Please design the lid of a flat power supply that slides into a bay 103 wide and 41.4 high. Sizes are in mm from the centre line, the front of the tray's walls and the tray's underside.

The tray is 100 wide outside; its walls have M3 threads at (y,z) = (6,9.5) (137,7) (297,7) (550,7), and slots, 5 x 3, at (175,7) (345,7) (437,7) that run on through the lid. At y 0 the walls step in to two cheeks, 95 wide outside, that carry a handle. Parts under the lid have M3 threads at (x,y) = (-41,-9.5) (-7.3,-9.5) (26.4,-9.5) (±28.6,47) (-11,549.5), and a hanging heat sink at (-33,363) (-33,425) (-33,500). Their tops are at z 40.

Two fans, 40 square and 56 long, stand on the floor at z 1, centred at x ±20.5, from y 60. They must not shift backward. The fan bracket has a top flange, 83 wide, at z 41 from y 54.8 to 60, and two lips, 25 wide at x ±21, that pass under the lid ahead of the fans.

A key on the tray, x 41 to 50 and y 496 to 512, rises to z 41.8. Spring strips snap into the lid at y 18.6: nine hooks a row on top, three on each side (z 20.5), at 9.7 pitch, rows 9.8 apart. The case ends at y 570, but at 560 left of x = -2. Yearly need: 60,000.

An inverted channel of 1 mm galvanised steel, from a progressive die, closes the tray from above and round both sides. It is 102 mm wide and its top is at 41 mm, so it clears the bay.

The fans reach 41 mm too, and would hit a closed lid. A window 84 x 63 mm lets them stand flush with its top. Four tongues reach in from its sides between the fans' square flanges, where the frames are round. Three tabs, folded down 0.8 mm behind the fans, stop them moving back.

All screw holes are countersunk for small 5 mm heads, so nothing catches in the bay. The strips' slots are 4.9 x 1.2 mm, in rows 10.7 mm apart; the width lets the hooks spread when a strip is pressed flat. An opening clears the key by 0.3 mm at its ends, and the left half of the rear edge stops 10 mm short.

The model, in FreeCAD:

```python
"""Cover."""

import math

import FreeCAD as App
import Part
from FreeCAD import Vector

W, H, L = 102, 41, 570
T, R = 1, 1  # sheet, inner bend radius
STEP_X, STEP_Y = -2, 560  # the left half ends 10 short of the right
NOSE_X, NOSE_Y = 47.5, -13.5  # the cover's tongue over the cheeks
KEY_Y = 504
KEY_L = 16
KEY_X = 41
EDGE_NOTCHES, REAR_NOTCH_X, WALL_SLOTS, SIDE_Z = (37, 164, 291, 418, 545), -30, (175, 345, 437), 7
CSK_D = 5
CSK_HOLE = 3.6
FAN_L = 56
FAN_Y = 60
WINDOW_X, WINDOW_Y, WINDOW_END = 42, 54.5, 117.5
TONGUE_X, TONGUE_L, TONGUE_Y = 33, 10.5, (72, 104)
LIP_X = 21
LIP_W = 25
FAN_STOPS = ((-38, 6), (0, 15), (38, 6))  # middle and width of the tabs behind the fans
SHIELD_Y, SHIELD_PITCH, SHIELD_Z, TOP_HOOKS, SIDE_HOOKS = 18.6, 9.7, 20.5, 9, 3
SLOT_W, SLOT_L, SLOT_Y = 1.2, 4.9, 5.35
SINK_TOP_X, SINK_TOP_SCREWS = -33, (363, 425, 500)

X_AXIS, Y_AXIS, Z_AXIS = Vector(1, 0, 0), Vector(0, 1, 0), Vector(0, 0, 1)


# a seat is a point on the outer face and the direction into the sheet
def top(x, y):
    return Vector(x, y, H), Vector(0, 0, -1)


def sides(y, z):
    return [(Vector(s * W / 2, y, z), Vector(-s, 0, 0)) for s in (1, -1)]


GRILLE_TOP_SEATS = [top(x, -9.5) for x in (-41, -7.3, 26.4)]
BRACKET_SEATS = [top(x, 47) for x in (-28.6, 28.6)]
SINK_SEATS = [top(SINK_TOP_X, y) for y in SINK_TOP_SCREWS]
PANEL_TOP_SEATS = [top(-11, 549.5)]
WALL_SEATS = [*sides(6, 9.5), *sides(137, SIDE_Z), *sides(297, SIDE_Z), *sides(550, SIDE_Z)]
COVER_SEATS = GRILLE_TOP_SEATS + BRACKET_SEATS + PANEL_TOP_SEATS + WALL_SEATS


def edges_along(shape, axis):
    return [e for e in shape.Edges if e.tangentAt(e.FirstParameter).cross(axis).Length < 1e-6]


def block(x0, x1, y0, y1, depth=T, radius=0):
    """A block from the cover's top face down, its upright edges rounded."""
    body = Part.makeBox(
        abs(x1 - x0), abs(y1 - y0), depth, Vector(min(x0, x1), min(y0, y1), H - depth)
    )
    return body.makeFillet(radius, edges_along(body, Z_AXIS)) if radius else body


def round_top(body, radius):
    """Round the two long edges at the top."""
    edges = [e for e in edges_along(body, Y_AXIS) if e.CenterOfMass.z > H - 0.1]
    return body.makeFillet(radius, edges)


# folded sheet
outside = round_top(block(-W / 2, W / 2, 0, L, H - T), R + T)
inside = round_top(block(T - W / 2, W / 2 - T, 0, L, H - T), R)
cover = outside.cut(inside.translated(Vector(0, 0, -T)))
cover = cover.fuse(block(-NOSE_X, NOSE_X, NOSE_Y, 2, radius=0.5))
cover = cover.cut(block(-W, STEP_X, STEP_Y, L + 5, H, 1))

# fan window
stop_y = FAN_Y + FAN_L + 0.8
window = block(-WINDOW_X, WINDOW_X, WINDOW_Y, WINDOW_END)
for s in (-1, 1):
    window = window.fuse(
        block(s * LIP_X - LIP_W / 2 - 0.4, s * LIP_X + LIP_W / 2 + 0.4, WINDOW_Y - 2.8, WINDOW_Y)
    )
    for y in TONGUE_Y:
        window = window.cut(
            block(s * TONGUE_X, s * W / 2, y - TONGUE_L / 2, y + TONGUE_L / 2, radius=1.5)
        )
for middle, width in FAN_STOPS:
    window = window.fuse(
        block(middle - width / 2 - T, middle + width / 2 + T, WINDOW_END, stop_y + R + T + 0.5)
    )
cover = cover.cut(window.removeSplitter())

halfway = Vector(0, -math.sqrt(0.5), math.sqrt(0.5))
for middle, width in FAN_STOPS:
    x = middle - width / 2
    bend = Vector(x, stop_y + R + T, H - T - R)
    outer_top, outer_end = bend + Vector(0, 0, R + T), bend + Vector(0, -R - T, 0)
    inner_top, inner_end = bend + Vector(0, 0, R), bend + Vector(0, -R, 0)
    tip = Part.makePolygon(
        [outer_end, Vector(x, stop_y, H - 5), Vector(x, stop_y + T, H - 5), inner_end]
    )
    root = Part.makePolygon(
        [inner_top, Vector(x, stop_y + 4, H - T), Vector(x, stop_y + 4, H), outer_top]
    )
    outline = Part.Wire(
        [
            Part.Arc(outer_top, bend + halfway * (R + T), outer_end).toShape(),
            *tip.Edges,
            Part.Arc(inner_end, bend + halfway * R, inner_top).toShape(),
            *root.Edges,
        ]
    )
    cover = cover.fuse(Part.Face(outline).extrude(Vector(width, 0, 0)))

# opening for the key
cover = cover.cut(block(KEY_X - 0.3, W, KEY_Y - KEY_L / 2 - 0.3, KEY_Y + KEY_L / 2 + 0.3, 2.5))

# slots for the shield's hooks
slots = []
for y in (SHIELD_Y - SLOT_Y, SHIELD_Y + SLOT_Y):
    for i in range(TOP_HOOKS):
        x = (i - (TOP_HOOKS - 1) / 2) * SHIELD_PITCH
        slots.append(block(x - SLOT_L / 2, x + SLOT_L / 2, y - SLOT_W / 2, y + SLOT_W / 2))
    for i in range(SIDE_HOOKS):
        z = SHIELD_Z + (i - (SIDE_HOOKS - 1) / 2) * SHIELD_PITCH
        slots.append(
            Part.makeBox(W, SLOT_W, SLOT_L, Vector(-W / 2, y - SLOT_W / 2, z - SLOT_L / 2))
        )
cover = cover.cut(slots)

for y in EDGE_NOTCHES:
    notch = Part.makeBox(W, 4, 4, Vector(-W / 2, y - 2, T - 2))
    cover = cover.cut(notch.makeFillet(0.5, edges_along(notch, X_AXIS)))
cover = cover.cut(
    block(REAR_NOTCH_X - 2, REAR_NOTCH_X + 2, STEP_Y - 1, STEP_Y + 1, radius=0.5)
)
for y in WALL_SLOTS:
    middle = Vector(-W / 2, y, SIDE_Z)
    a, b = middle + Vector(0, -1, -1.5), middle + Vector(0, 1, -1.5)
    c, d = middle + Vector(0, 1, 1.5), middle + Vector(0, -1, 1.5)
    outline = Part.Wire(
        [
            Part.LineSegment(a, b).toShape(),
            Part.Arc(b, middle + Vector(0, 2.5, 0), c).toShape(),
            Part.LineSegment(c, d).toShape(),
            Part.Arc(d, middle + Vector(0, -2.5, 0), a).toShape(),
        ]
    )
    cover = cover.cut(Part.Face(outline).extrude(Vector(W, 0, 0)))

# countersunk holes
for point, inward in COVER_SEATS + SINK_SEATS:
    hole = Part.makeCylinder(CSK_HOLE / 2, T, point, inward)
    sink = Part.makeCone(CSK_D / 2, CSK_HOLE / 2, (CSK_D - CSK_HOLE) / 2, point, inward)
    cover = cover.cut(hole).cut(sink)

result = cover.removeSplitter()
Part.show(result)
```
